Diners and staff look straight at the tray side of a robot's rear upright. This cover hides the aluminium core there. In mm: x from the centreline, z above the ground, depth rearward from the drive axle.

- Core: 120 wide, front face at depth 216.5, M4 threads at x ±25, z 530 and 960.
- Rear shell: its edge, also at 216.5, is 98.5 from the centreline at the root and 92 near the top, ends at z 1,153 with R50 corners, and flares R92 into a foot at z 336. Bosses for 3.5 tapping screws end at depth 243, at x ±75, z 450, 690, 905 and 1,095.
- Tray supports, 112 x 32, pass through to the core, centred on z 362.5, 577.5, 792.5 and 1,007.5; spare places on 462.5, 677.5 and 892.5. Black PET strips, 126 x 46 x 0.3, are stuck on the panel's face over places not in use.
- A deck's seal, 390 long, is stuck on the panel's face at z 332 to 342. The deck's end presses on it from z 338.5 to 342.
- Trays end at depth 209.5. Below z 320 a steel foot is in the way.
- 15 to 35 °C; 3,000 a year.

Between trays and core there are 7 mm. A 2.5 mm ABS panel lies flat on the core and keeps 4.5 mm from the trays. It is moulded in black with a textured face, and down to its foot its outline repeats the rear shell's edge, so the two meet flush.

Seven windows of 113.5 x 33.5 give the supports 0.75 mm all round. The spare ones are moulded in too, so trays can be moved later without cutting; until then the black strips hide the core there.

The bosses lie 29 mm behind the face. Screw wells reach back to them beside the core, so 13 mm tapping screws are long enough.

ABS grows more than aluminium: over the 430 mm between the core's screw rows, 20 °C makes about 0.5 mm. The lower two holes therefore place the panel, and the upper two are upright slots, 7 x 4.5, which also absorb scatter in shrinkage.

The foot widens to x ±195 and starts at z 323, above the steel foot, to back the deck's seal. The rear shell's flared edge falls from z 342 at x ±158 to 338.5 at ±169 and 336 at ±190. If the foot followed it, over the last 26 mm at each end the deck would press the seal against air, and a spill could leak in. The foot's top therefore runs level at z 342 from x ±158 out to ±195; there it stands up to 6 mm above the rear shell's edge.

The model, in CadQuery:

```python
"""Spine inner cover, in its place on the robot. +y is forward, so a depth in the brief is -y here; x and z are the brief's."""

import math
import cadquery as cq

PANEL = 2.5  # wall of inner covers, lenses, deck and head
DRAFT = math.tan(math.radians(1.5))
CLEAR = {3: 3.4, 4: 4.5, 5: 5.5, 6: 6.6, 8: 9}  # clearance holes, ISO 273 medium
BELT_TOP = 336
FLARE_R = 92
SPINE = (98.5, 92, 1153, 50)
INNER_Y, INNER_HALF = 214, 195  # faces of the inner covers, and their feet
SEAM_Y = INNER_Y + PANEL
BOSS_Y = 243
SPINE_SCREWS = [(s * 75, z) for z in (450, 690, 905, 1095) for s in (-1, 1)]
INNER_SCREW_Z, INNER_SLOT = (530, 960), 7  # inner covers to cores; the upper screws stand in slots, for shrinkage and heat
DECK_TOP = 342  # the deck's seal ends here too
INNER_LOW = BELT_TOP - 13
LEVELS = [370 + 215 * k for k in range(4)]  # load faces
SPARE_LEVELS = [z + 100 for z in LEVELS[:3]]
MAT_T = 1.5
TRAY_UNDER = 14
SUPPORT_W = 112
SUPPORT_H = 32
SUPPORT_T = 8
LAND_X = 25


def on_arc(center, radius, angle):
    return center[0] + radius * math.cos(angle), center[1] + radius * math.sin(angle)


def tee(upright):
    """An upright's inverted T, on its foot: flare, flank, corner on each side."""
    root, tip, top, r = upright
    flare, corner = (root + FLARE_R, BELT_TOP + FLARE_R), (tip - r, top - r)
    dx, dz = corner[0] - flare[0], corner[1] - flare[1]
    normal = math.atan2(dz, dx) + math.acos((FLARE_R + r) / math.hypot(dx, dz))
    return (
        cq.Workplane("XZ", origin=(0, -INNER_Y, 0))
        .moveTo(0, INNER_LOW)
        .lineTo(INNER_HALF, INNER_LOW)
        .lineTo(INNER_HALF, BELT_TOP)
        .lineTo(flare[0], BELT_TOP)
        .threePointArc(on_arc(flare, FLARE_R, (normal + 1.5 * math.pi) / 2), on_arc(flare, FLARE_R, normal))
        .lineTo(*on_arc(corner, r, normal - math.pi))
        .threePointArc(on_arc(corner, r, (normal - math.pi / 2) / 2), (corner[0], top))
        .lineTo(0, top)
        .mirrorY()
    )


def support_z(level):
    """The top of the supports that carry this load face."""
    return level - MAT_T - TRAY_UNDER


def inner_cups(spots, w, deep=BOSS_Y - SEAM_Y):
    """Screw wells that reach from an inner cover to the bosses of the white cover."""
    r = 4 + 0.8 * w
    return [
        cq.Solid.makeCone(r, r + DRAFT * deep, deep + w / 2, cq.Vector(x, PANEL - w - BOSS_Y, z), cq.Vector(0, 1, 0))
        for x, z in spots
    ]


spots = SPINE_SCREWS

# the foot backs the deck's seal out to its ends
foot = (
    cq.Workplane("XY")
    .box(2 * INNER_HALF, PANEL, DECK_TOP - INNER_LOW, centered=(True, False, False))
    .translate((0, -SEAM_Y, INNER_LOW))
)
cover = tee(SPINE).extrude(PANEL).union(foot)

for cup in inner_cups(spots, PANEL):
    cover = cover.union(cup)
for well in inner_cups(spots, 0):
    cover = cover.cut(well)

holes = (
    cq.Workplane("XZ", origin=(0, -200, 0))
    .pushPoints(spots)
    .circle(1.95)
    .pushPoints([(s * LAND_X, INNER_SCREW_Z[0]) for s in (-1, 1)])
    .circle(CLEAR[4] / 2)
    .pushPoints([(s * LAND_X, INNER_SCREW_Z[1]) for s in (-1, 1)])
    .slot2D(INNER_SLOT, CLEAR[4], 90)
    .extrude(60)
)
windows = (
    cq.Workplane("XZ", origin=(0, -200, 0))
    .pushPoints([(0, support_z(z) - SUPPORT_T + SUPPORT_H / 2) for z in LEVELS + SPARE_LEVELS])
    .rect(SUPPORT_W + 1.5, SUPPORT_H + 1.5)
    .extrude(60)
    .edges("|Y")
    .fillet(1)
)

result = cover.cut(holes).cut(windows)
```
